On the outer side of a printer's upright, this piece holds the home switch of the sloping axis and is also that axis's lower stop. The upright's side is 20 mm wide, with an M3 nut slot along its middle. Take the slot's centreline and the stop height as zero.

A steel plate 2.66 mm thick comes down to zero, its near face 14 mm in front of the centreline; the motor and the beam's weight can press it down with 110 N. The microswitch is 13 mm wide and 5.8 mm thick, has two M2 holes 6.5 mm apart, and is properly pressed when the plate is 6 mm above them. A guide wheel of 24 mm diameter comes down as well: its axis stops 8 mm above zero and 10 mm out from the upright, and it is 10.2 mm thick about the centreline. Ten a year.

One piece sets both switch and stop, so their 6 mm spacing cannot drift. It is a flat PETG plate, 4.8 mm thick, printed solid on its back.

The plate's edge meets the top over 2.66 x 4.8 mm, so 110 N gives about 9 MPa. The stop lies some 15 mm in front of the slot, which twists the holder; two countersunk M3 screws, 12 mm apart in the slot, resist that. They also let the whole piece slide to set the home height.

Only the front part of the top is at full height. Behind it the top drops by 3.2 mm, because the wheel's rim dips 2.8 mm below the stop where it overhangs the holder. That leaves 0.4 mm.

The switch lies on the outer face under the plate's path. Its M2 nuts sit in pockets 2.2 mm deep in the back, so the holder lies flat on the upright.

CAD program (build123d, mm):

```python
"""Slope switch holder. Its back lies on the upright's outer side at z = 0; its top is the slope's lower stop.
x (u) runs forward from the slot's centreline, y (w) up from the upright's lower end: the brief's zero height is at w = 72.97."""

import math
from build123d import *

CLEAR = {2: 2.4, 3: 3.4, 4: 4.5, 5: 5.5}
SUNK = {3: (6.72, 1.86, 2), 4: (8.96, 2.48, 2.5)}  # ISO 10642
NUT = {2: (4, 1.6), 3: (5.5, 2.4), 4: (7, 3.2), 5: (8, 4.7)}  # across flats, height
GRID = 20
TILT = 45
HEEL_Z = 32
SIN, COS = math.sin(math.radians(TILT)), math.cos(math.radians(TILT))
BED_Z = 84
BACKING_T = 0.14
FACING_T = 0.06
BELT_T = BACKING_T + FACING_T
WHEEL_HALF = 5.5
SPACER_L = 8.5
CARRIAGE_T = 3.04
PLATE_IN = WHEEL_HALF + SPACER_L
DECK = PLATE_IN + CARRIAGE_T  # the carriage's top
PLATE_BOTTOM = -60
SWITCH_PITCH = 6.5
SWITCH_PRESSED = 6
HOLDER_T = 4.8
HOLDER_POCKET = 2.2
SLOPE_HOLDER_SCREWS = (42, 54)
SINK_T = 12.7
SINK_SPACER = 3
NOZZLE_TIP = 0.8
NOZZLE_U, NOZZLE_W = 85, DECK + SINK_SPACER + SINK_T / 2
NOZZLE_GAP = 0.1
HOME_W = (BED_Z + BELT_T + NOZZLE_GAP - HEEL_Z + NOZZLE_U * SIN) / COS - NOZZLE_W + NOZZLE_TIP / 2
SLOPE_SWITCH = (PLATE_IN - 2, HOME_W + PLATE_BOTTOM - SWITCH_PRESSED)
PX = (1, 0, 0)
PY = (0, 1, 0)
PZ = (0, 0, 1)
NZ = (0, 0, -1)
CUT = Mode.SUBTRACT


def boss(d, start, way, length, mode=Mode.ADD):
    with Locations(Plane(start, z_dir=way)):
        Cylinder(d / 2, length, align=(Align.CENTER, Align.CENTER, Align.MIN), mode=mode)


def bore(d, start, way, length):
    boss(d, start, way, length, CUT)


def taper(d0, d1, start, way, length, mode=CUT):
    with Locations(Plane(start, z_dir=way)):
        Cone(d0 / 2, d1 / 2, length, align=(Align.CENTER, Align.CENTER, Align.MIN), mode=mode)


def countersink(size, start, way, length):
    """A clearance hole for an ISO 10642 screw."""
    bore(CLEAR[size], start, way, length)
    taper(SUNK[size][0], size, start, way, SUNK[size][1])


def outline(points, radius=0):
    """A flat outline; a corner is (x, y), rounded by radius, or (x, y, its own radius)."""
    with BuildSketch(mode=Mode.PRIVATE) as sketch:
        add(Face(Wire.make_polygon([p[:2] for p in points])))
        for p in points:
            if r := p[2] if len(p) > 2 else radius:
                fillet(sketch.vertices().sort_by_distance((p[0], p[1], 0))[0], r)
    return sketch.sketch


def prism(points, axis, start, end, radius=0, mode=Mode.ADD):
    """An outline in (y, z), (x, z) or (x, y), drawn out along axis "x", "y" or "z"."""
    plane, way = {"x": (Plane.YZ.offset(start), PX), "y": (Plane.XZ.offset(-start), PY), "z": (Plane.XY.offset(start), PZ)}[axis]
    extrude(plane * outline(points, radius), amount=end - start, dir=way, mode=mode)


def hexagon(flats, z0, z1, mode=Mode.ADD, at=(0, 0)):
    r = flats / math.sqrt(3)
    prism([(at[0] + r * math.cos(k * math.pi / 3), at[1] + r * math.sin(k * math.pi / 3)) for k in range(6)], "z", z0, z1, mode=mode)


def switch_hole(x, y):
    """For an M2 screw, with a pocket for its nut in the holder's back"""
    bore(CLEAR[2], (x, y, 0), PZ, HOLDER_T)
    hexagon(NUT[2][0] + 0.3, 0, HOLDER_POCKET, CUT, (x, y))


(u, w), stop = SLOPE_SWITCH, HOME_W + PLATE_BOTTOM
low = SLOPE_HOLDER_SCREWS[0] - 6
with BuildPart() as holder:
    prism([(-GRID / 2, low), (GRID / 2, low), (u + 9, low + 12), (u + 9, stop), (u - 4, stop), (u - 6.5, stop - 3.2), (-GRID / 2, stop - 3.2)], "z", 0, HOLDER_T, 1)
    for at in SLOPE_HOLDER_SCREWS:
        countersink(3, (0, at, HOLDER_T), NZ, HOLDER_T)
    for s in (-1, 1):
        switch_hole(u + s * SWITCH_PITCH / 2, w)

result = holder.part
```
